- Carries the tools of a 7 kg robot arm and closes its end to IP54.
- Datum: ring seat in the arm's end sleeve, Z toward the tool, angles about Z.
- Sleeve: recess Ø84.2, 4.5 deep, round the seat; bore Ø68 behind it; eight M3 threads, 7.6 deep, on Ø76 from 22.5° every 45°; Ø4 dowel on Ø76 at 0°, 3.5 proud.
- Tool face at Z 12.5 to ISO 9409-1-50-4-M6: four M6 on Ø50 from 45°; pilot Ø63 h8, 6 high; recess Ø31.5 H7, 6 deep; pin hole Ø6 H7 on Ø50 at 0°; position 0.05.
- Behind it hangs a circuit board on three M2.5 studs, 6 long, at radius 26: 90°, 210°, 330°.
- Load: 69 N, and 80 N m in twist or tipping at a collision.
- 600 a year.

Nearly everything here is round and must share one axis, so I turn it from 6061-T6 bar and drill it on both faces.

A Ø67.96 spigot, 5 mm long, centres it in the sleeve and carries an O-ring. The Ø84 rim stands only 1.5 mm behind the tool face, but the pilot must be 6 mm high. A groove out to Ø81, 4.5 mm deep from the rim, gives it that height.

The eight M3 screws sit in the groove. Their seats are at 3.2 mm, so the 3 mm heads end 0.3 mm under the groove's floor and clear a tool's collar. At 1.8 N m each pulls about 2.8 kN; by friction they hold 8 × 2,800 × 0.15 × 0.038 = 128 N m, against 80. Tipping adds about 530 N to the worst one.

The M6 threads are 9 mm deep and blind, as are the board's from behind, so no hole leads into the arm.

CAD program (FreeCAD, mm):

```python
"""Tool flange."""

import math
import FreeCAD as App
import Part
from FreeCAD import Vector

EDGE_BREAK = 0.4  # chamfer on cut edges that a hand meets
SLEEVE_MOUTH = 68
FLANGE_D, FLANGE_PROUD, FLANGE_CIRCLE = 84, 6.5, 76
FLANGE_SUNK = 4.5
FLANGE_SPIGOT = 5
ISO_PILOT, ISO_PILOT_HEIGHT, ISO_STEP, ISO_CIRCLE, ISO_RECESS, ISO_RECESS_DEPTH, ISO_PIN = 63, 6, 1.5, 50, 31.5, 6, 6
ISO_RELIEF, RELIEF_BREAK = 81, 0.3  # a groove inside the rim gives the pilot its height, and takes a tool's collar; the chamfer of its edge
TOOL_PILLARS = (90, 210, 330)
TOOL_PILLAR_R = 26
FIT = 0.04
PIN_GRIP = 0.02
GROOVE_AT, GROOVE_WIDTH, SQUEEZE = 1.2, {1: 1.5, 1.5: 2.15}, 0.2  # an O-ring on a spigot: from its end, by cord; share of the cord
DOWEL = 4
CLEARANCE = {2.5: 2.7, 3: 3.4, 4: 4.5, 5: 5.5, 6: 6.6}
PITCH = {2.5: 0.45, 3: 0.5, 4: 0.7, 5: 0.8, 6: 1}

DIAGONALS = (45, 135, 225, 315)
ROOT_SCREWS = tuple(22.5 + 45 * k for k in range(8))


def polar(circle, angles):
    return [(circle / 2 * math.cos(math.radians(a)), circle / 2 * math.sin(math.radians(a))) for a in angles]


def broken(profile):
    """A profile of (diameter, z) or (diameter, z, chamfer) corners as plain points in the XZ plane."""
    corners, points = [Vector(p[0] / 2, 0, p[1]) for p in profile], []
    for k, (corner, given) in enumerate(zip(corners, profile)):
        if len(given) == 2:
            points.append(corner)
        else:
            for other in (corners[k - 1], corners[(k + 1) % len(corners)]):
                points.append(corner + (other - corner).normalize() * given[2])
    return points


def turned(profile):
    """The profile revolved about Z."""
    points = broken(profile)
    face = Part.Face(Part.makePolygon(points + [points[0]]))
    return face.revolve(Vector(0, 0, 0), Vector(0, 0, 1), 360)


def bores(d, z0, z1, points=((0, 0),)):
    """Holes of one size between two heights, to be taken away."""
    return [Part.makeCylinder(d / 2, abs(z1 - z0), Vector(x, y, min(z0, z1))) for x, y in points]


def drill_depth(size, thread):
    return thread + 3 * PITCH[size]


def tapped(size, z, thread, points):
    """Blind threads from the face at z; a negative length goes down."""
    deep = math.copysign(drill_depth(size, abs(thread)), thread)
    core = size - PITCH[size]
    hole = turned([(0, z), (size, z), (size, z + thread), (core, z + thread), (core, z + deep), (0, z + deep)])
    return [hole.translated(Vector(x, y, 0)) for x, y in points]


def broken_mouths(d, z, points):
    """The chamfers of holes that go down from the face at z."""
    cone = turned([(0, z), (d + 2 * EDGE_BREAK, z), (d - 1, z - EDGE_BREAK - 0.5), (0, z - EDGE_BREAK - 0.5)])
    return [cone.translated(Vector(x, y, 0)) for x, y in points]


FLANGE_POINTS = polar(FLANGE_CIRCLE, ROOT_SCREWS)
FLANGE_PIN_POINTS, FLANGE_PIN_DEPTH, FLANGE_CORD = polar(FLANGE_CIRCLE, (0,)), 4.5, 1.5
FLANGE_THICK = FLANGE_SUNK + FLANGE_PROUD
FLANGE_FACE, FLANGE_GRIP = FLANGE_THICK + ISO_STEP, 3.2
SPIGOT_D = SLEEVE_MOUTH - FIT
GROOVE_D = SLEEVE_MOUTH - 2 * (1 - SQUEEZE) * FLANGE_CORD
GROOVE_Z0 = -FLANGE_SPIGOT + GROOVE_AT
GROOVE_Z1 = GROOVE_Z0 + GROOVE_WIDTH[FLANGE_CORD]
FLANGE_PROFILE = [(0, -FLANGE_SPIGOT), (SPIGOT_D, -FLANGE_SPIGOT, 0.8),
                  (SPIGOT_D, GROOVE_Z0), (GROOVE_D, GROOVE_Z0), (GROOVE_D, GROOVE_Z1), (SPIGOT_D, GROOVE_Z1),
                  (SPIGOT_D, 0), (FLANGE_D, 0, 0.4), (FLANGE_D, FLANGE_THICK, 0.4),
                  (ISO_RELIEF, FLANGE_THICK, RELIEF_BREAK), (ISO_RELIEF, FLANGE_FACE - ISO_PILOT_HEIGHT),
                  (ISO_PILOT, FLANGE_FACE - ISO_PILOT_HEIGHT), (ISO_PILOT, FLANGE_FACE, 0.4), (ISO_RECESS, FLANGE_FACE, 0.5),
                  (ISO_RECESS, FLANGE_FACE - ISO_RECESS_DEPTH), (0, FLANGE_FACE - ISO_RECESS_DEPTH)]
ISO_POINTS, ISO_PIN_POINTS, ISO_THREAD, ISO_PIN_DEPTH = polar(ISO_CIRCLE, DIAGONALS), polar(ISO_CIRCLE, (0,)), 9, 7
TOOL_PILLAR_POINTS = polar(2 * TOOL_PILLAR_R, TOOL_PILLARS)
PILLAR_THREAD = 7

# the seam of the turned faces lies in a screw hole, where it splits no face
flange = turned(FLANGE_PROFILE).rotated(Vector(0, 0, 0), Vector(0, 0, 1), ROOT_SCREWS[0])
flange = flange.cut(tapped(6, FLANGE_FACE, -ISO_THREAD, ISO_POINTS) + bores(ISO_PIN, FLANGE_FACE, FLANGE_FACE - ISO_PIN_DEPTH, ISO_PIN_POINTS))
flange = flange.cut(broken_mouths(ISO_PIN, FLANGE_FACE, ISO_POINTS + ISO_PIN_POINTS))
flange = flange.cut(bores(CLEARANCE[3], 0, FLANGE_THICK, FLANGE_POINTS))
flange = flange.cut(bores(6, FLANGE_GRIP, FLANGE_THICK, FLANGE_POINTS))
flange = flange.cut(bores(DOWEL + PIN_GRIP, 0, FLANGE_PIN_DEPTH, FLANGE_PIN_POINTS))
flange = flange.cut(tapped(2.5, -FLANGE_SPIGOT, PILLAR_THREAD, TOOL_PILLAR_POINTS))

result = flange.removeSplitter()
Part.show(result)
```
